- Two of these carry the electronics tray of a mobile robot, one on each side beam.
- Datum: the front screw on the beam.
- Beam: 19 mm thick, with M5 threads in the middle of its top edge at 0 and 76 mm. A recess runs from 19 mm ahead of the datum to 95 behind it; its depth can follow the part, which mustn't stand above the beam.
- Tray: lies level with the beam's top. Its M5 screws come from above, 51 mm inboard of the beam's threads, at -6 and 84 mm.
- Load: half of a 4 kg tray, with jolts.
- The tray comes out in service; nothing can be held underneath.
- 600 a year, right and left.

Nobody can hold a nut under the tray, so the ledge itself needs threads. That sets its thickness: 4 mm gives an M5 five turns. For 2 kg and jolts it is more than stiff enough.

It is a flat laser-cut piece of mild steel, 112 x 69.5 mm, zinc plated. The length leaves 1 mm at each end of the beam's recess. Across, it covers the beam's full thickness and reaches 60 mm inboard of the screw line, 9 mm past the tray's threads.

Two plain 5.5 mm holes take the screws into the beam, and two M5 threads take the tray's.

The tray's threads aren't symmetrical lengthwise, so a bent or one-sided bracket would need a right and a left version. A flat one with threads right through is simply turned over. One part serves both sides.

The model, in build123d:

```python
"""Tray ledge. The origin is the robot's middle: the front screw on the beam lies at x = -50, y = 204, with +x to the rear and +y outboard."""

from build123d import *

CLEAR = {3: 3.4, 4: 4.5, 5: 5.5, 6: 6.6, 8: 9, 10: 11}  # ISO 273 clearance holes
FACED = 19  # thickness of the side beam
SIDE_BEAM_Y = 204
TRAY_HOLES_X = (-56, 34)
TRAY_HOLES_Y = 153
LEDGE_X = (-68, 44)
LEDGE_IN = 144
LEDGE_T = 4
LEDGE_HOLES_X = (-50, 26)


def through_holes(diameter, points):
    with Locations(*points):
        Hole(diameter / 2)


SHAFT_END = SIDE_BEAM_Y + FACED / 2
LEDGE_HOLES, LEDGE_THREADS = [(x, SIDE_BEAM_Y) for x in LEDGE_HOLES_X], [(x, TRAY_HOLES_Y) for x in TRAY_HOLES_X]


def ledge_outline():
    """The right-hand one; turned over, it is the left."""
    with BuildSketch() as ledge:
        with Locations((LEDGE_X[0], LEDGE_IN)):
            RectangleRounded(LEDGE_X[1] - LEDGE_X[0], SHAFT_END - LEDGE_IN, 4, align=Align.MIN)
        with Locations(*LEDGE_HOLES):
            Circle(CLEAR[5] / 2, mode=Mode.SUBTRACT)
    return ledge.sketch


with BuildPart() as ledge:
    extrude(ledge_outline(), amount=LEDGE_T)
    through_holes(5, LEDGE_THREADS)

result = ledge.part
```
